- Carries the upper run of a rubber track where it bends 27 degrees, and keeps the track from wandering inboard.
- Datum: end face of the hull's pin socket z = 0, outward positive; mm.
- It turns on a fixed acetal pin that grows from 13.8 at z 0 to 14.5 at z 33.8, where the pin's head begins.
- The track lies from z 1 to 36. Its smooth inner face passes 13.5 from the pin's axis. Teeth 2.5 high stand on that face from z 3.5 to 33.5.
- Track pull is up to 80 N, so the roller bears about 37 N (2 x 80 x sin 13.4°), at about 140 rpm.
- Runs in pool water with grit, without grease.
- 60,000 a year.

Teeth 2.5 high on a face 13.5 from the axis leave a radius of 11 for the roller, so its body is 22 across. It carries the teeth on their tips, over almost their whole length.

The track's inboard edge has no teeth, and a flange 26.6 across fits in there. It ends 0.6 short of the teeth and 0.2 under the belt, so it touches only when the track drifts inboard.

The load is small: 37 N on a 14 x 33 bearing is under 0.1 MPa. Glass-filled polypropylene on acetal, wetted by the pool, needs no bush. The bore widens outward at the same 0.6 degrees as the pin, from 14.2 to 14.9, which keeps about 0.4 of play along its length and lets grit wash through.

The length of 33.4 leaves 0.4 of end play. The body narrows away from the flange, so the mould parts at the flanged end and needs no slide.

The model, in CadQuery:

```python
"""Support roller. Here z runs outward from the machine's middle plane; the end face of the pin socket, z = 0 in the brief, is at z = 142."""

import math
import cadquery as cq

FINE = 0.6
TRACK_IN = 143
TOOTH_H = 2.5
TOOTH_INSET = 2.5
ROLLER_D = 22
WHEEL_IN = 142
FLANGE_IN = 175.8
ROLLER_PIN_D = 14


def tan(degrees):
    return math.tan(math.radians(degrees))


start, end = WHEEL_IN + 0.2, FLANGE_IN - 0.2
rim_end = TRACK_IN + TOOTH_INSET - 0.6
rim_r = (ROLLER_D + 2 * TOOTH_H - 0.4) / 2
roller_r = ROLLER_D / 2
bore_r = (ROLLER_PIN_D + 0.2) / 2

# Half section as (radius, height): the roller narrows and its bore widens toward the outer end
roller = (
    cq.Workplane("XZ")
    .polyline([
        (bore_r, start),
        (rim_r, start),
        (rim_r, rim_end),
        (roller_r - (rim_end - start) * tan(FINE), rim_end),
        (roller_r - (end - start) * tan(FINE), end),
        (bore_r + (end - start) * tan(FINE), end),
    ])
    .close()
    .revolve(360, (0, 0), (0, 1))
)

result = roller
```
